- Joins a forearm tray to the frame's side rail, near the elbow. One on the left and one on the right, mirrored; 600 a year.
- Datum: the bend line where the tray's flat side wing begins, y outward along the wing, z up from its underside. The tab lies under the wing.
- Tray: an M4 screw from below at y = 16 mm, into a nut in the wing.
- Rail: a stainless tube, 16 mm in diameter, to be welded on. It runs slightly askew: its axis is at y = 58.7, z = 5.6 mm, 11 mm on the elbow's side of the screw, and at y = 57.3, z = 2.8 mm, 11 mm on the hand's side.
- Load: 60 N at the screw, square to the wing.
- The tray must still fit after welding.

The load is small but the reach is long: the screw stands up to 37 mm from the rail. A laser-cut plate in stainless 304, 22 mm wide and 5 mm thick, of which the rounded corners leave 18 mm of width at the weld, sees 60 x 37 / 75 mm³ = 30 N/mm² there. Its thickness also gives the weld something to stand on.

The rail drops and comes nearer toward the hand, so a square end would gap at one corner. The end is cut askew instead, from 52.7 mm out on the elbow's side to 49.5 on the hand's, which leaves 0 to 0.15 mm to the tube along the 18 mm between the rounded corners; midway they touch. At the corners themselves the gap opens to 2 mm and more, so the weld stops short of them.

Welding moves the tab a little, so the M4 hole is 5.5 mm wide. The plate is flat with a plain hole, so turned over it serves the other side. The corners are rounded to 2 mm.

CAD program (CadQuery, mm):

```python
"""Elbow tab. x runs from the screw toward the hand; z = 0 is the tab's own underside, so the wing's underside lies at z = 5."""

from math import radians, sqrt, tan
import cadquery as cq


def tand(angle):
    return tan(radians(angle))


CLEAR = {2: 2.4, 3: 3.4, 4: 4.5, 5: 5.5, 6: 6.6, 8: 9}  # ISO 273 clearance holes
CHASSIS_HALF = 58
BRACKET_T = 6
STUD_FLANGE_T = 1.8
FRAME_PLAY = 0.2
BUSH_FLANGE_T = 1
HUB_RAIL = 10
STUD_Y = CHASSIS_HALF + BRACKET_T
HUB_Y = STUD_Y + STUD_FLANGE_T + FRAME_PLAY + BUSH_FLANGE_T
RAIL_Y = HUB_Y + HUB_RAIL
RAIL_D = 16
TAB_X, TAB_W, TAB_T, TAB_FROM, TAB_SCREW, TAB_GAP = (42, 153), 22, 5, 10, 16, 0.25
CRADLE_R = 60
CRADLE_ANGLE = 27
CRADLE_DROP = 42.5
CRADLE_SLOPE = 8
WING = cq.Location((0, 0, CRADLE_R), (1, 0, 0), CRADLE_ANGLE) * cq.Location((0, 0, -CRADLE_R))


def rail_height(x):
    """How high the rails' axes stand over the cradle's underside at its x."""
    return CRADLE_DROP - x * tand(CRADLE_SLOPE)


def tab_reach(x):
    """How far a tab runs along the tray's wing at x, before it meets the rail."""
    _, rail_y, rail_z = (WING.inverse * cq.Location((x, RAIL_Y, rail_height(x)))).toTuple()[0]
    beside = max(rail_z, -TAB_T - rail_z, 0)
    return rail_y - sqrt((RAIL_D / 2) ** 2 - beside**2) - TAB_GAP


x = TAB_X[0]

tab = (
    cq.Workplane("XY")
    .polyline([
        (-TAB_W / 2, TAB_FROM),
        (TAB_W / 2, TAB_FROM),
        (TAB_W / 2, tab_reach(x + TAB_W / 2)),
        (-TAB_W / 2, tab_reach(x - TAB_W / 2)),
    ])
    .close()
    .extrude(TAB_T)
    .edges("|Z")
    .fillet(2)
    .faces(">Z")
    .workplane(origin=(0, TAB_SCREW, 0))
    .hole(CLEAR[4] + 1)  # wide, for the scatter of the weld
)

result = tab
```
